- Closes the box over one motor's three power terminals, on top of a drone's speed controller.
- Datum: the middle of the cover's place on the controller's flat plinth; x toward the motor.
- Terminals at y = -12, 0 and 12, near x = 0. Their screws' heads stand 7.3 mm above the plinth.
- Three 16 mm2 wires leave toward +x, 6.5 mm above the plinth, through a rubber block 37 mm wide and 11 mm high that is bedded in sealant.
- Four M3 threads in the plinth at x ±11, y ±22.5.
- A silicone gasket 1.25 mm thick lies on the plinth and seals when squeezed by a fifth.
- A second cover sits beside this one, 54 mm from middle to middle.
- 52 V inside; rain, dust and a warm housing outside.
- 16,000 a year.

The cover sits a few millimetres from live screws, so it has to insulate: glass-filled nylon, injection-moulded, which also stays stiff enough to press the gasket evenly.

It is 30 x 53 mm, which leaves 1 mm to its neighbour, and 13 mm high. The roof is 2 mm thick, and its inner face lies 12 mm above the plinth, nearly 5 mm over the screw heads.

The side toward the motor is open over a width of 37 mm. The rubber block fills that mouth, and both sides of it have the same 0.6 degree taper. The other walls are 2 mm.

The four corners stay solid, so that the M3 screws clamp straight down to the gasket and don't bend the roof. Their heads are sunk 2.8 mm. Drawn down to 1 mm above the plinth, the cover squeezes the gasket by the fifth that it needs. Nothing on the cover stops it there, and screws tightened to their usual torque would crush the gasket. So they go in with threadlocker until their heads just touch the cover as it rests on the gasket, and then get half a turn each: at 0.5 mm pitch, that is the 0.25 mm. Everything opens up or down, so the mould has no slides.

CAD program (CadQuery, mm):

```python
"""Terminal cover. z runs up from the axis of the drone's arm, so the plinth is at z = 55."""

import cadquery as cq

COVER_SIZE = (30, 53)
PLINTH_Z = 55
COVER_TOP = 69
COVER_SEAT = 66.2
COVER_Z, COVER_SCREWS = PLINTH_Z + 1, [(x, y) for x in (-11, 11) for y in (-22.5, 22.5)]


def block(length, width, z0, z1, r, draft, x=0):
    """A rectangle with corners of radius r, extruded from z0 to z1."""
    sketch = cq.Sketch().rect(length, width).vertices().fillet(r)
    return cq.Workplane("XY", origin=(x, 0, z0)).placeSketch(sketch).extrude(z1 - z0, taper=draft)


CLEAR = {3: 3.4, 4: 4.5, 5: 5.5, 6: 6.6, 8: 9}
RELIEF_W = 37
RELIEF_TOP = COVER_TOP - 2

screw_holes = (
    cq.Workplane("XY", origin=(0, 0, COVER_Z))
    .pushPoints(COVER_SCREWS)
    .circle((CLEAR[3] + 0.2) / 2)
    .extrude(COVER_TOP - COVER_Z, taper=0.6)
)
screw_seats = (
    cq.Workplane("XY", origin=(0, 0, COVER_SEAT))
    .pushPoints(COVER_SCREWS)
    .circle(5.8 / 2)
    .extrude(COVER_TOP - COVER_SEAT)
)

cover = (
    block(*COVER_SIZE, COVER_Z, COVER_TOP, r=4, draft=0.6)
    .cut(block(COVER_SIZE[0] - 16, COVER_SIZE[1] - 4, COVER_Z, RELIEF_TOP, r=1, draft=0.6))
    .cut(block(COVER_SIZE[0], RELIEF_W, COVER_Z, RELIEF_TOP, r=1, draft=0.6, x=2))
    .cut(screw_holes)
    .cut(screw_seats)
)

result = cover
```
